We need a mirror behind a pair of UV-C tubes on a revolving lamp carrier, to send their backward light into the room. Take the carrier's pivot axis and the lower end plate's inner face as datum.

- Tubes: 26 mm across, 33 mm either side of the pivot and 16 mm in front of it.
- The end plates' inner faces are 611 mm apart. Each plate is 3 mm thick and has two slots, 16.4 x 2.2 mm, centred 36 mm either side and 18.5 mm behind the pivot.
- Two 8 mm tie rods stand 64 mm either side, 15.5 mm behind.
- The carrier turns in a liner of 81 mm inside radius.
- Lamp leads pass to the back 40 mm from each end, in line with the slots, through grommets for 14 mm holes.

It carries only itself. 900 a year.

Aluminium reflects UV-C well, so the mirror is bare polished 5052 sheet, 1 mm thick, laser-cut and bent. Paint or plastic would absorb the light.

The section is a shallow W. Behind each tube lies a flat 18 mm behind the pivot, which leaves 21 mm of air behind the glass. Between the tubes a ridge comes forward to 14 mm, to turn light aside that would otherwise go into the other tube. Its slopes lean 14 degrees and send the light out between the tubes. A higher ridge is too steep: with its corner at 7 mm the slopes would lean about 35 degrees and face the tubes squarely, so about two thirds of each slope would throw the light back into the tube it came from, and as much would be lost as with a plain flat. The outer wings run forward to 74 mm either side. They pass the tie rods with about 0.6 mm, and their tips turn at 75 mm radius, well inside the liner.

No screws are needed. Two 16 mm tabs at each end stand 2.5 mm deep in the end plates' slots, so the plates hold the mirror as they are tied together, and nothing sticks out beyond them. Four 14 mm holes take the grommets.

The part in CadQuery (millimetres):

```python
"""Reflector."""

import math
import cadquery as cq

LEAD_WAY_D = 14
TUBE_L = 437
TUBE_PLAY = 1
HOLDER_H = 14
LAMP_SPAN = TUBE_L + TUBE_PLAY + 2 * HOLDER_H
END_T = 3
BAY_FLOOR = 388
SHELF_H = 72.5
BAY_ROOF = BAY_FLOOR + 2 * SHELF_H + LAMP_SPAN
MIRROR, MIRROR_T, MIRROR_TAB, LEAD_HOLE = [(0, 14, 2), (16, 18, 1), (55, 18, 1), (74, -7)], 1, 36, 40  # a steeper ridge would send the light back into its own tube


def inset(corners, by):
    """The open line through these corners, moved to its left."""
    points, moved = [cq.Vector(*c[:2]) for c in corners], []
    ways = [(b - a).normalized() for a, b in zip(points, points[1:])]
    for u, v, at, corner in zip(ways[:1] + ways, ways + ways[-1:], points, corners):
        to = at + cq.Vector(-u.y - v.y, u.x + v.x) * (by / (1 + u.dot(v)))
        moved.append((to.x, to.y, corner[2] - by * math.copysign(1, u.cross(v).z)) if len(corner) > 2 else (to.x, to.y))
    return moved


def wall_section(corners, wall, length):
    """An even wall on the left of that line, extruded, with its corners rounded."""
    corners = corners + inset(corners, wall)[::-1]
    body = cq.Workplane("XY").polyline([c[:2] for c in corners]).close().extrude(length)
    for x, y, *radius in corners:
        if radius:
            body = body.edges(cq.selectors.NearestToPointSelector((x, y, length / 2))).fillet(radius[0])
    return body


height, back = BAY_ROOF - BAY_FLOOR, MIRROR[1][1]
mirror = wall_section([(-x, *rest) for x, *rest in MIRROR[:0:-1]] + MIRROR, MIRROR_T, height)
tabs = (
    cq.Workplane("XY", origin=(0, back + MIRROR_T / 2, height / 2))
    .pushPoints([(-MIRROR_TAB, 0), (MIRROR_TAB, 0)])
    .box(16, MIRROR_T, height + 2 * END_T - 1)
)
mirror = (
    mirror.union(tabs)
    .copyWorkplane(cq.Workplane("XZ", origin=(0, back, height / 2)))
    .rarray(2 * MIRROR_TAB, height - 2 * LEAD_HOLE, 2, 2)
    .hole(LEAD_WAY_D)  # the lamps' leads
)

result = mirror
```
